- Spacer in a wheelchair's caster swivel: it passes the wheel's load from the fork to the lowest bearing.
- Stem: 15 mm diameter, passing through the part.
- Below: the flat top of the fork (datum).
- Above: a 6902 bearing, its lower face at 7 mm. The part may touch only the inner ring, whose land is 19.2 mm across.
- Around it: a fixed cap with a 24 mm bore.
- Load: up to 1,400 N parallel to the stem and 50 mm behind it, where the wheel's axle trails, with the whole laden chair on one caster, plus the clamping of an M12 locknut.
- It turns with the fork, in splashed water.
- 10,000 a year.

The fork and bearing set the length, 7 mm, and the stem sets the bore, 15.1 mm for an easy slide. The outside is the free choice. At 19 mm the collar bears on nearly the whole land of the inner ring, yet stays off the outer ring, which stands still, and clears the cap by 2.5 mm all round.

That leaves a ring of 104 mm². The wheel's 1,400 N presses it with 13 MPa, but from 50 mm behind the stem it also tilts the fork with 70 N m. The collar can only push, so it resists the tilt only as far as the nut clamps it. With 12 kN from the nut and the wheel's load it bears 128 MPa all round, and can take 52 N m before its far edge lifts (the ring's section modulus is 405 mm³). The edge nearest the wheel then bears 257 MPa, and 6061-T6 yields at 276 MPa. The stem has to take the other 18 N m; being a 15 mm steel bar, nearly twice as stiff in bending as the ring, it takes more than that. Without the stem's help the collar would yield. So the nut should clamp with some 12 kN, far less than an M12 thread's full preload: much less would let the fork rock, and much more would crush the collar's edge.

It is turned from bar, because the two end faces must be square to the bore, or the clamped bearing would sit askew. Tumbling takes off the burrs that would otherwise end up in the bearing.

The part in CadQuery (millimetres):

```python
"""Stem collar."""

import cadquery as cq

POST_Z = 288
FORK_TOP = 281
SWIVEL_SPACER_D = 19

FOOT_SPACER_L = POST_Z - FORK_TOP


def make_spacer(bore, outside, length):
    return cq.Workplane("XY").circle(outside / 2).circle(bore / 2).extrude(length)


result = make_spacer(15.1, SWIVEL_SPACER_D, FOOT_SPACER_L)
```
